This lid covers the dust bin of a round floor robot and forms most of its gold top. Datum: robot's centre on the floor, x left, y rear, z up.
- It rests on a deck at z = 71.5; its top is flush with the rim at z = 76.
- Seams: straight at y = -56.5; at each side a curve through x = 110.4, 96.2, 92.4, 99 and 119 at y = -57, 8.7, 56, 85.5 and 102. Leave 0.6 mm gaps.
- The rim, inner radius 156.6, can shift by 3 mm; it has a finger scoop at the rear.
- It turns on two steel pins, 3 x 24 mm, at y = -46.5, z = 71.5, from x = 94 to 118 each side. The deck holds them beyond x = 111.5.
- It opens 100 degrees by one finger. A trough, from y = -57.9 to -42.5 within x = ±111.5 and down to z = 60.5, takes its front edge and knuckles and has stops at x = 30, 70 and 93 to 110 each side.
- Magnets, 6 x 2 mm, lie in the deck at x = ±42, y = 136.
- Bin parts reach z = 73.2 within x = ±46, y = 64 to 100, and at x = ±64 to 73, y = 104 to 109.
- 60,000 a year.

A wide, flat piece with a painted face and two small hinges suits a moulding: ABS, which takes gold paint well.

The skin is 2.5 mm thick. A 1.5 mm skirt and 1.4 mm ribs carry it on the deck; they are thin against the skin, so they leave little sink under the paint. The ribs run beside the bin's handle and hinges, not over them. A bevel softens the top edge.

Each pin is pressed 12 mm deep into a 2.96 mm hole in a round knuckle, and its other half stands out for the deck. When the lid is open, its short front edge leans on the stops with a long lever behind it. So at each hinge three 1.4 mm ribs join the front corner, the knuckle and the first cross rib, and a 1.5 mm wall along the corner's front edge meets the stop. Solid pads would be 4.5 mm thick from deck to paint, against 2.5 mm for the skin, and would sink visibly. The ribs stand 2.2 mm apart. With the side skirt they have about half a solid pad's strength in bending, so load an open lid at its free edge before the mould is released. The knuckles themselves stay thicker than the skin: 3 mm of plastic lies over each pin's hole, and the walls beside it are 2.1 mm. A fainter sink is still likely there; judge it on the first painted lids.

Two bosses near the free edge hold magnets that face the deck's with a 0.2 mm gap. The lid stays shut and needs no latch. Between them the skirt is left out over 30 mm, where a finger from the scoop gets under the skin.

The part in FreeCAD (millimetres):

```python
"""Lid."""

import FreeCAD as App
import Part
from FreeCAD import Vector

OUTER_R, TOP = 170, 76
GOLD_R, GOLD_T, GOLD_EDGE, GOLD_GAP = 153, 2.5, 0.8, 0.6
SEAM_Y = -56.5  # the straight seam across the top
WAIST = (110.4, -57), (96.2, 8.7), (92.4, 56), (99, 85.5), (119, 102)  # the seam between lid and side panel
RIB = 1.5
DECK_TOP = 71.5
HINGE_Y = -46.5
HINGE_X = 94
HINGE_SEAT, KNUCKLE_W, KNUCKLE_R = 2.96, 13.5, 3.6
TROUGH_HALF = 111.5
MAGNETS = (42, 136)


def both(*points):
    """Each point and its twin on the other side."""
    return [(side * p[0], *p[1:]) for p in points for side in (1, -1)]


GOLD_UNDER = TOP - GOLD_T


def oblong(w, d, at=(0, 0)):
    """A block centred at a point, from the deck to the underside of the gold plate."""
    return Part.makeBox(w, d, GOLD_UNDER - DECK_TOP, Vector(at[0] - w / 2, at[1] - d / 2, DECK_TOP))


def rod(r, low, high, spots):
    return [Part.makeCylinder(r, high - low, Vector(x, y, low)) for x, y in spots]


def pin(r, low, high):
    """A rod along the hinge axis on each side, from low to high off the middle."""
    return [
        Part.makeCylinder(r, high - low, Vector(side * low, HINGE_Y, DECK_TOP), Vector(side, 0, 0))
        for side in (1, -1)
    ]


def tangent_arc(before, end):
    """An arc that carries on smoothly from the end of an edge."""
    start = before.valueAt(before.LastParameter)
    tangent = before.tangentAt(before.LastParameter)
    chord = end - start
    length = chord.Length
    chord = chord * (1 / length)
    middle = start + (tangent + chord) * (length / (2 * (1 + tangent.dot(chord))))
    return Part.Arc(start, middle, end).toShape()


def waist_line(shift):
    """The curved seam on the left, moved sideways by shift."""
    points = [(x + shift, y) for x, y in WAIST[:3]] + [(WAIST[3][0] + shift, WAIST[3][1] - shift / 2), (WAIST[4][0], WAIST[4][1] - shift)]
    points = [Vector(x, y, 0) for x, y in points]
    flank = Part.Arc(*points[:3]).toShape()
    knee = tangent_arc(flank, points[3])
    shoulder = tangent_arc(knee, points[4])
    rest = Part.makePolygon([points[4], Vector(OUTER_R, points[4].y, 0), Vector(OUTER_R, points[0].y, 0), points[0]])
    return Part.Face(Part.Wire([flank, knee, shoulder] + rest.Edges))


def gold_outline():
    disc = Part.Face(Part.Wire(Part.makeCircle(GOLD_R)))
    behind_seam = Part.makePlane(4 * GOLD_R, 2 * GOLD_R, Vector(-2 * GOLD_R, SEAM_Y + GOLD_GAP / 2, 0))
    wing = waist_line(-GOLD_GAP / 2)
    outline = disc.common(behind_seam).cut([wing, wing.mirror(Vector(0, 0, 0), Vector(1, 0, 0))])
    return outline.Faces[0]


def gold_plate(outline):
    """The full panel with its bevelled top edge."""
    block = outline.translated(Vector(0, 0, DECK_TOP)).extrude(Vector(0, 0, TOP - DECK_TOP))
    # makeChamfer lays its first distance on the face that comes first, so the top leads
    faces = sorted(block.Faces, key=lambda face: face.CenterOfMass.z, reverse=True)
    block = Part.Solid(Part.Shell(faces))
    edges = [e for e in block.Edges if e.BoundBox.ZMin > TOP - 0.01]
    return block.makeChamfer(GOLD_EDGE, 2 * GOLD_EDGE, edges)


outline = gold_outline()
plate = gold_plate(outline)

# a skirt and ribs that stand on the deck
ribs = [oblong(1.4, 200, at=(x, 62)) for x in (-80, -60, 60, 80)] + [oblong(2 * GOLD_R, 1.4, at=(0, y)) for y in (-38, -10, 18, 118)]
hollow = outline.makeOffset2D(-RIB, join=2).translated(Vector(0, 0, DECK_TOP))
hollow = hollow.extrude(Vector(0, 0, GOLD_UNDER - DECK_TOP)).cut(ribs)
lid = plate.cut(hollow)

lid = lid.cut(oblong(208, 6, at=(0, SEAM_Y + 2)))  # the nose has no skirt
lid = lid.cut(oblong(30, 8, at=(0, GOLD_R - 2)))  # finger hold

# ribs from the nose's corners to the first cross rib take the stop's load; solid pads would sink
stops = [oblong(1.4, 20, at=p) for p in both(*[(HINGE_X - 0.8 + 3.6 * k, HINGE_Y - 1) for k in range(3)])]
# a wall that meets the stop
stops += [oblong(19, 2 * RIB, at=p) for p in both((HINGE_X + 8, SEAM_Y + GOLD_GAP / 2))]
# fills in beside the knuckles' upper halves, so that they leave the mould
stops += [oblong(19, 2 * KNUCKLE_R + 0.2, at=p) for p in both((HINGE_X + 8, HINGE_Y))]
stops = stops[0].multiFuse(stops[1:]).common(plate)
lid = lid.fuse(stops).removeSplitter()

lid = lid.multiFuse(pin(KNUCKLE_R, HINGE_X - 1.5, HINGE_X - 1.5 + KNUCKLE_W)).removeSplitter()
lid = lid.cut(pin(HINGE_SEAT / 2, HINGE_X, TROUGH_HALF))
lid = lid.multiFuse(rod(4.3, DECK_TOP, GOLD_UNDER, both(MAGNETS))).removeSplitter()
lid = lid.cut(rod(3.03, DECK_TOP, GOLD_UNDER + 0.1, both(MAGNETS)))

result = lid.removeSplitter()
Part.show(result)
```
